Customers bolt their own NEMA 34 stepper to a ball screw table, and this plate carries it on the screw's bearing housing, in line with the screw. The motor has a 73 mm pilot, four 5.5 mm holes on a 69.6 mm square, a 14 x 37 shaft and 4.5 N m; the housing offers M5 threads on 45 x 26 and two 4 mm dowels, 8 mm proud, at ±23.5 beside the axis. A 32 mm coupling starts 1 mm inside the housing and must grip the shaft to 15 mm inside, the machine bed lies 55 mm below the axis, and 400 plates are needed each year for indoor use.

Alignment is the whole task, so the motor's pilot seat and the dowel holes are cut in one holding, in a plate milled from 6061-T6 and anodised.

The thickness is 20. The shaft then reaches 37 - 20 = 17 mm into the housing, and the coupling grips its full 14 mm of hub. The pilot seat is 73.05 wide and 3 deep, and a 34 mm bore lets the coupling pass through.

The motor's holes suit M5, so the plate has M5 threads 12 deep, and the customer needs no nuts behind it. At 88 square, 6.7 mm of metal remains outside each thread, and the lower edge clears the bed by 11 mm.

The screws into the housing sit inside the pilot's circle, in counterbores 10 deep. Their heads end 2 mm below the pilot seat's floor, so the motor lies flat. The dowel holes are 0.03 over size, so the plate comes off for work on the coupling.

The model, in build123d:

```python
"""Motor plate. z = 0 lies on the housing; the motor's face is on top."""

import math
from build123d import *

PITCH = {4: 0.7, 5: 0.8, 6: 1, 8: 1.25}
TAP_DRILL = {4: 3.3, 5: 4.2, 6: 5, 8: 6.8}
CLEARANCE = {5: 5.5, 6: 6.6, 8: 9}
COUNTERBORE = {5: 9.5, 6: 11, 8: 14}
RUN_OUT = 3  # pitches drilled beyond a blind thread
DRILL_POINT = 140
EDGE = 0.5  # edge breaks and lead-ins
MOTOR_DOWEL_D = 4
SLIP = 0.03
MOTOR_PLATE_W, MOTOR_PLATE_T = 88, 20
PILOT_D, PILOT_DEPTH, MOTOR_HOLE_SPAN, MOTOR_THREAD, MOTOR_BORE = 73.05, 3, 69.6, 12, 34  # NEMA 34 face
MOTOR_BOLT = 5  # M5 passes the 5.5 holes of a NEMA 34 flange
MOTOR_SCREWS_Y, MOTOR_SCREWS_Z, MOTOR_SINK, MOTOR_DOWEL_SPAN = 45, 26, 10, 47


def grid(a, b, at=(0, 0)):
    """The corners of a rectangle a x b."""
    return [(at[0] + i * a / 2, at[1] + j * b / 2) for i, j in ((-1, -1), (1, -1), (1, 1), (-1, 1))]


SIDES = (-1, 1)
MOTOR_POINTS = grid(MOTOR_HOLE_SPAN, MOTOR_HOLE_SPAN)
MOTOR_PLATE_POINTS = grid(MOTOR_SCREWS_Y, MOTOR_SCREWS_Z)
MOTOR_DOWELS = [(s * MOTOR_DOWEL_SPAN / 2, 0) for s in SIDES]
UP = (Align.CENTER, Align.CENTER, Align.MIN)
DOWN = (Align.CENTER, Align.CENTER, Align.MAX)


def top(z):
    return Plane.XY.offset(z)


def under(z):
    return Plane(origin=(0, 0, z), x_dir=(1, 0, 0), z_dir=(0, 0, -1))


def spots(plane, points=((0, 0),)):
    return [plane.location * Pos(*p) for p in points]


def bore(places, d, depth, lead_in=0.0):
    with Locations(*places):
        Cylinder(d / 2, depth, align=DOWN, mode=Mode.SUBTRACT)
        if lead_in:
            Cone(d / 2, d / 2 + lead_in, lead_in, align=DOWN, mode=Mode.SUBTRACT)


def point_length(d, angle=DRILL_POINT):
    return d / 2 / math.tan(math.radians(angle / 2))


def blind_hole(places, d, depth, point=DRILL_POINT, lead_in=0.0):
    bore(places, d, depth, lead_in)
    with Locations(*[p * Pos(0, 0, -depth) for p in places]):
        Cone(0, d / 2, point_length(d, point), align=DOWN, mode=Mode.SUBTRACT)


def drill_depth(m, thread):
    return thread + math.ceil(RUN_OUT * PITCH[m])


def tapped_hole(places, m, thread):
    blind_hole(places, TAP_DRILL[m], drill_depth(m, thread))
    bore(places, m, thread)


def screw_hole(places, m, through, sink):
    bore(places, CLEARANCE[m], through)
    bore(places, COUNTERBORE[m], sink)


with BuildPart() as plate:
    Box(MOTOR_PLATE_W, MOTOR_PLATE_W, MOTOR_PLATE_T, align=UP)
    bore(spots(top(MOTOR_PLATE_T)), PILOT_D, PILOT_DEPTH, EDGE)
    bore(spots(under(0)), MOTOR_BORE, MOTOR_PLATE_T, EDGE)
    tapped_hole(spots(top(MOTOR_PLATE_T), MOTOR_POINTS), MOTOR_BOLT, MOTOR_THREAD)
    screw_hole(spots(top(MOTOR_PLATE_T), MOTOR_PLATE_POINTS), 5, MOTOR_PLATE_T, MOTOR_SINK)
    bore(spots(under(0), MOTOR_DOWELS), MOTOR_DOWEL_D + SLIP, MOTOR_PLATE_T, EDGE)

result = plate.part
```
